When power fails, a pin rises beside a wheel on a robot joint's motor shaft and stops it. The shaft must be able to slip on, so that the gear isn't shocked. The wheel is wanted.

1. It turns on a 21.9 mm seat, squeezed with 400 N between a greased shim, 22 by 32 mm, and a snap ring. It slips at up to 1 N m.
2. The pin's head is 9 mm across, centred 33.5 mm from the axis. It spans from 0.5 mm below the shim's face to 1.5 mm above it.
3. Three posts stand round the wheel, their inner edges 33.8 mm from the axis.
4. The shaft turns at up to 3,030 rpm when the pin strikes.
5. The joint may move by no more than 1° before it is caught; the gear is 101:1.
6. 6,000 a year.

Only the wheel stops dead, so it should hold little energy: a 1 mm star in spring steel, stamped in one stroke. At 3,030 rpm it carries about 0.09 J, which the struck spoke has to take by springing; that is still to be tested.

There are four spokes. A quarter turn is 90 / 101 = 0.9° at the joint, inside the limit. More spokes would catch sooner, but they add weight at the rim.

The tips reach 32 mm from the axis. They overlap the pin's head by 3 mm and clear the posts by 1.8 mm.

Each spoke tapers from 6 to 2 mm, so that it bends along its whole length. At 1 N m the tip takes 31 N, which gives about 90 MPa at 18 mm from the axis and 96 MPa at 24 mm. The strike at full speed is far harder: the tip's stiffness is about 1,100 N/mm, so 0.09 J gives √(2 × 90 × 1,100) = 445 N, and about 1,400 MPa at 24 mm. Soft steel would stay bent, so the wheel must be hardened to about 50 HRC after stamping. Even then it yields at only about 1,500 MPa, so the strike test has to be passed before the wheel is released. The roots have 3 mm fillets. The middle is a plain ring, 22 mm inside and 32 mm outside, which matches the shim.

CAD program (CadQuery, mm):

```python
"""Large brake wheel."""

import math
import cadquery as cq

POST_WIDE = 6
WHEEL_THICK = 1
TEETH, SPOKE_ROOT, SPOKE_TIP = 4, 6, 2  # tapered spokes, which spring as they strike the pin

stator_r = 30
wheel_bore = 22
wave = (4.8, 0.35, 3, 5, 400)  # the nested wave spring under the brake wheel: width, thickness, waves, turns, newtons
post_r = 37

wave_bore = wheel_bore + 0.4
shim_d = round(wave_bore + 2 * wave[0])

root, tip = math.ceil(shim_d / 2), min(stator_r + 2, post_r - POST_WIDE / 2 - 0.7)

spoke = (
    cq.Workplane("XY")
    .polyline([(root - 0.5, -SPOKE_ROOT / 2), (tip, -SPOKE_TIP / 2), (tip, SPOKE_TIP / 2), (root - 0.5, SPOKE_ROOT / 2)])
    .close()
    .extrude(WHEEL_THICK)
)

wheel = cq.Workplane("XY").circle(root).extrude(WHEEL_THICK)
for i in range(TEETH):
    wheel = wheel.union(spoke.rotate((0, 0, 0), (0, 0, 1), i * 360 / TEETH))

wheel = wheel.edges("|Z").filter(lambda e: math.hypot(e.Center().x, e.Center().y) < root + 0.1).fillet(3)
wheel = wheel.edges("|Z").filter(lambda e: math.hypot(e.Center().x, e.Center().y) > tip).fillet(0.6)

result = wheel.cut(cq.Workplane("XY").circle(wheel_bore / 2).extrude(WHEEL_THICK))
```
